Each corner of a toy quadcopter has a geared propeller drive, and this part holds it together. Datum: rotor axis at the body seam, z up, x outward.

- Motor: 8.5 x 20 mm can, axis at x = -10.35, front face down at z = 0.7, with a 4.3 mm pinion below it. Blocked, it gives 4.6 mN m.
- Shaft: 1.97 mm, in two bronze bushes of 2 x 4 x 2 mm; lower end face at z = -0.3, upper one at z = 16.3.
- The gears need their centres kept: module 0.3, 0.09 mm backlash.
- Pod: seats at z = -0.3 and radius 11.1, with 1.5 mm pegs at 135° and 315° and pilots for 1.4 mm screws at 45° and 225°. Inner radius 12.9, but open into the arm at the motor, with room 11.2 mm wide round the motor's axis. A 4.7 mm boss stands at x = 11.7.
- The upper pod is lowered over it and should find its place. Its hood over the motor is open toward the shaft from z = 1 to 21 and 10.8 mm wide inside at z = 10.7, and a slot 6.3 mm wide in its top lets the shaft's tube through.
- Restrain two 0.8 mm motor leads behind the can.
- 200,000 a year.

The gear centres matter most, so motor and shaft sit in one moulding. I choose nylon with 30 % glass for its stiffness and injection mould it along the shaft.

The shaft tube is about 6 mm thick, with press seats of 3.96 mm for the bushes. Their middles are 14.6 mm apart. A web 1.6 mm thick ties the tube to the motor sleeve, against the push of the teeth.

The sleeve grips the lower 10 mm of the can and leaves the rest in the air. A plain drafted bore would hold only at its narrow end, so four straight ribs press on the can by 0.08 mm and glue fills the spaces between them. A 5.2 mm hole in the floor lets the pinion through, already on its motor.

A ring of 12.8 mm radius, chamfered on top, guides the upper pod on. It is open at the motor and at the boss. Behind the sleeve a fork with a 1.5 mm slot pinches the leads.

The part in build123d (millimetres):

```python
"""Motor carrier. It stands on two pegs and two screws in the lower pod; its ring leads the upper pod on."""

import math
from build123d import *

UP, DOWN = 1, -1
DRAFT = 1.0
SMALL_CLEAR = 1.7
SMALL_WELL_D = 4.7
MOTOR_LEAD = 0.8
LIGHT_LEAD = 0.6
POWER_LEAD = 1.3
LEAD_PINCH = 0.1
MOTOR_SLOT, LIGHT_SLOT, POWER_SLOT = (2 * d - LEAD_PINCH for d in (MOTOR_LEAD, LIGHT_LEAD, POWER_LEAD))
MODULE = 0.3
PINION_TEETH = 11
GEAR_TEETH = 58
CENTRES = MODULE * (PINION_TEETH + GEAR_TEETH) / 2
CORELESS_MOTOR_D = 8.5  # can diameter
MOTOR_D, MOTOR_Z = CORELESS_MOTOR_D, 0.7  # the front face looks down
MOTOR_PRESS = 0.08
BUSH_PRESS = 0.04
LEAD_IN = 0.3
BUSH_D = 4
BUSH_L = 2
BUSH_PROUD = 0.3
TUBE_D, TUBE_BORE, TUBE_TOP = 6, 3, 16
SLEEVE_D, SLEEVE_TOP, SLEEVE_FLOOR, SLEEVE_RELIEF, PINION_HOLE = 10.4, 10.7, 1, 0.06, 5.2
FORK_REACH, FORK_T, FORK_TOP = 6.3, 0.9, 3.6  # holds the motor's leads down along the can
RING_R, RING_WALL, RING_H, CARRIER_SPOKE = 12.8, 1.0, 2, (1.4, 1.2)
EYE_R = 11.1
EYE_D = 3.3
CARRIER_SCREWS = (45, 225)
CARRIER_PEGS = (135, 315)
CARRIER_Z = MOTOR_Z - SLEEVE_FLOOR
COLLAR_Z = TUBE_TOP + BUSH_PROUD  # upper end face of the upper bush


def tan(degrees):
    return math.tan(math.radians(degrees))


def polar(r, degrees):
    return r * math.cos(math.radians(degrees)), r * math.sin(math.radians(degrees))


def drafted(face, root, tip, draft=DRAFT):
    """A face in plan, drawn from the height root to the height tip, narrowing on the way."""
    solid = Solid.extrude(face.translate((0, 0, root)), (0, 0, tip - root))
    sides = [f for f in solid.faces() if abs(f.normal_at().Z) < 0.5]
    return solid.draft(sides, Plane((0, 0, root), z_dir=(0, 0, tip - root)), draft) if draft else solid


def pad(x, y, length, width, root, tip, draft=DRAFT, corner=0.0):
    """A rib, pad or pocket of that size at its root."""
    with BuildSketch() as plan, Locations((x, y)):
        RectangleRounded(length, width, corner) if corner else Rectangle(length, width)
    return drafted(plan.face(), root, tip, draft)


def pin(x, y, d, root, tip, draft=DRAFT):
    """A boss, peg or cored hole of diameter d at its tip."""
    plane, h = Plane((x, y, root), x_dir=(0.6, 0.8, 0), z_dir=(0, 0, tip - root)), abs(tip - root)
    return Solid.make_cone(d / 2 + h * tan(draft), d / 2, h, plane) if draft else Solid.make_cylinder(d / 2, h, plane)


def mouth(x, d, z, way):
    """The lead-in of a bore that starts at the height z and runs up or down."""
    return Solid.make_cone(d / 2 + LEAD_IN, d / 2 - LEAD_IN, 2 * LEAD_IN, Plane((x, 0, z), z_dir=(0, 0, way)))


def motor_seat():
    """The room for an 8.5 x 20 can: a closed, drafted bore with four straight ribs that grip it. Glue fills the gaps between them."""
    rib_top = SLEEVE_TOP - 0.6
    with BuildPart() as ribs:
        with BuildSketch(Plane.XY.offset(MOTOR_Z)), Locations((-CENTRES, 0)):
            with PolarLocations(MOTOR_D / 2, 4, 45):
                Rectangle(1, 1.2)
            Circle((MOTOR_D - MOTOR_PRESS) / 2, mode=Mode.SUBTRACT)
        extrude(amount=rib_top - MOTOR_Z)
        add(mouth(-CENTRES, MOTOR_D - MOTOR_PRESS, rib_top, DOWN), mode=Mode.SUBTRACT)
    with BuildPart() as seat:
        add(pin(-CENTRES, 0, MOTOR_D + SLEEVE_RELIEF, TUBE_TOP, MOTOR_Z, 0.6))
        add(ribs.part, mode=Mode.SUBTRACT)
    return seat.part


top, eyes = CARRIER_Z + RING_H, CARRIER_SCREWS + CARRIER_PEGS
with BuildPart() as carrier:
    with BuildSketch(Plane.XY.offset(CARRIER_Z)):
        Circle(RING_R)
        Circle(RING_R - RING_WALL, mode=Mode.SUBTRACT)
        with Locations((-RING_R, 0)):
            Rectangle(6, MOTOR_D + 0.4, mode=Mode.SUBTRACT)
        with Locations((RING_R, 0)):
            Rectangle(6, SMALL_WELL_D + 0.8, mode=Mode.SUBTRACT)  # gap for the pod's screw boss
        with Locations(*[polar(EYE_R, a) for a in eyes]):
            Circle(EYE_D / 2)
    extrude(amount=RING_H)
    with BuildSketch(Plane.XZ):
        Polygon((RING_R - LEAD_IN - 0.1, top + 0.1), (RING_R + 0.1, top + 0.1), (RING_R + 0.1, top - LEAD_IN - 0.1), align=None)
    revolve(mode=Mode.SUBTRACT)
    with BuildSketch(Plane.XY.offset(CARRIER_Z)), PolarLocations(0, len(eyes), eyes[0]):
        Rectangle(EYE_R, CARRIER_SPOKE[0], align=(Align.MIN, Align.CENTER))
    extrude(amount=CARRIER_SPOKE[1])
    add([pin(*polar(EYE_R, a), SMALL_CLEAR, CARRIER_Z, top, 0) for a in eyes], mode=Mode.SUBTRACT)
    add(pin(0, 0, TUBE_D - 0.3, CARRIER_Z, TUBE_TOP, 0.6))
    add(pin(-CENTRES, 0, SLEEVE_D, CARRIER_Z, SLEEVE_TOP, 0.6))
    add(pad(-4, 0, 4, 1.6, CARRIER_Z, SLEEVE_TOP + 2, 0.75))  # web between tube and sleeve
    add([pad(1 - CENTRES - FORK_REACH, s * (MOTOR_SLOT + FORK_T) / 2, 2, FORK_T, CARRIER_Z, FORK_TOP, 0.5) for s in (1, -1)])
    add(pad(1 - CENTRES - FORK_REACH, 0, 2, MOTOR_SLOT + FORK_T, CARRIER_Z, CARRIER_Z + CARRIER_SPOKE[1], 0.5))  # the fork's root takes the gate
    add(motor_seat(), mode=Mode.SUBTRACT)
    with Locations((-CENTRES, 0, SLEEVE_TOP)):
        Hole(PINION_HOLE / 2)
    # seats for two bushes 2 x 4 x 2; the lower one lies flush with the tube's end
    add(pin(0, 0, TUBE_BORE, CARRIER_Z, TUBE_TOP, 0.6), mode=Mode.SUBTRACT)
    add([pin(0, 0, BUSH_D - BUSH_PRESS, CARRIER_Z, CARRIER_Z + BUSH_L, 0), mouth(0, BUSH_D - BUSH_PRESS, CARRIER_Z, UP)], mode=Mode.SUBTRACT)
    add([pin(0, 0, BUSH_D - BUSH_PRESS, COLLAR_Z - BUSH_L, TUBE_TOP, 0), mouth(0, BUSH_D - BUSH_PRESS, TUBE_TOP, DOWN)], mode=Mode.SUBTRACT)

result = carrier.part
```
